This part carries a thermostat's setting shaft and limits its turn. Datum in mm: clamp axis, top face of the part; x toward the shaft, z up.

- Clamp, 330 N: 9.6 rivet head above, 11 washer below, round a 7 square ceramic post with corners clipped by 1.3.
- Threaded bush at x 12: 5.4 spigot, 8 shoulder on top, flared underneath.
- Key on the shaft, z 6 to 7.9: 4.5 radius, with a nose reaching 5.8. The nose's flanks are square to each other, each 1.5 from a line through the axis. It must stop flat after 270 degrees, on the +y side, and survive 0.2 N·m.
- Shelf, z 1.2 to 2.2, with a 3.4 hole at x 21.5 to stop the thermostat turning. Bush, shaft and stop pass up through its round-ended window, 12 wide, centred on x 12 and running from y -8.5 to 6.5.
- Plate on the shelf, 1.5 thick, with a 12.5 hole round the shaft.
- 3,000 a year.

The stop sets the material. At 0.2 N·m the key pushes with 0.2 / 0.00515 = 39 N, about 7 mm above the plate. On a section 3 mm wide and 1.2 mm thick that gives 39 x 7 / (1.2 x 3² / 6) = about 150 MPa, around the yield of soft sheet. The part is therefore cut and bent from soft DC01, then case-hardened. Laser cutting saves a die at this volume.

The stop is 3 mm wide, so both key flanks meet it flat, 270 degrees apart. It stands between 4.7 and 5.9 mm from the shaft's axis: 0.2 mm outside the key's round part, with its corners inside the 12.5 mm hole. At 8.3 mm high it covers the key at every setting. Fillets of 0.5 mm ease its root.

A tang at x 21.5 takes 0.2 / 0.0215 = 9 N. It rises 1.85 mm, which enters the shelf's hole but stays below the plate.

The 7.2 mm square eye fits the post, and a 5.5 mm hole seats the bush.

The part in OpenSCAD (millimetres):

```openscad
// Thermostat base. Carries the bush; the stop is bent up from its edge, the tang from its end.
// Here z = 0 is the underside; the brief's datum, the top face, lies at z = BASE_T.

$fn = 96;

eps = 0.01;
TIP_AT = 12;
TUBE_CORNER = 1.3;
EYE = 7.2;
BASE_R = 6;
BASE_T = 1.2;
STOP_W = 3;
STOP_R = 4.7;
STOP_H = 8.3;
STOP_BEND = 0.6;
STOP_FILLET = 0.5;
// keeps the base from turning on the shelf
TANG_AT = 21.5;
TANG_W = 2.8;
TANG_H = 1.85;
BUSH_SEAT = 5.5;

root = STOP_R - STOP_BEND;

// The ceramic post's square, with clipped corners.
module eye(width) {
    intersection() {
        square(width, center = true);
        rotate(45) square(sqrt(2) * (width - TUBE_CORNER), center = true);
    }
}

// The flat part of the base, without stop and tang; +x runs toward the shaft.
module base_plan() {
    end = TIP_AT + BASE_R;
    difference() {
        union() {
            hull() {
                translate([0, -BASE_R]) square([end - BASE_T, BASE_R + root]);
                for (y = [-BASE_R + BASE_T, root - BASE_T])
                    translate([end - BASE_T, y]) circle(BASE_T);
            }
            circle(BASE_R);
        }
        eye(EYE);
    }
}

// A rectangle between two corners, its lower right corner rounded.
module rounded_corner(low, high, r) {
    difference() {
        translate(low) square(high - low);
        translate([high.x - r, low.y + r])
            difference() {
                translate([0, -r - eps]) square(r + eps);
                circle(r);
            }
    }
}

// Side view of a strip that runs level and is bent up at its end.
module bent_strip(start, end, top) {
    difference() {
        rounded_corner([start, 0], [end, top], STOP_BEND + BASE_T);
        rounded_corner([start - eps, BASE_T], [end - BASE_T, top + eps], STOP_BEND);
    }
}

module tang() {
    rotate([90, 0, 0])
        linear_extrude(TANG_W, center = true)
            bent_strip(TIP_AT, TANG_AT + BASE_T / 2, BASE_T + TANG_H);
}

// The stop starts inside the base and widens into it with a fillet on each side.
module stop() {
    difference() {
        translate([TIP_AT, 0, 0])
            rotate([90, 0, 90])
                linear_extrude(STOP_W + 2 * STOP_FILLET, center = true)
                    bent_strip(root - 1, STOP_R + BASE_T, BASE_T + STOP_H);
        for (side = [-1, 1])
            translate([TIP_AT + side * STOP_W, root + STOP_W / 2, -eps])
                linear_extrude(BASE_T + STOP_H + 2 * eps)
                    offset(r = STOP_FILLET)
                        square(STOP_W - 2 * STOP_FILLET, center = true);
    }
}

difference() {
    union() {
        linear_extrude(BASE_T) base_plan();
        tang();
        stop();
    }
    translate([TIP_AT, 0, -eps])
        cylinder(r = BUSH_SEAT / 2, h = BASE_T + 2 * eps);
}
```
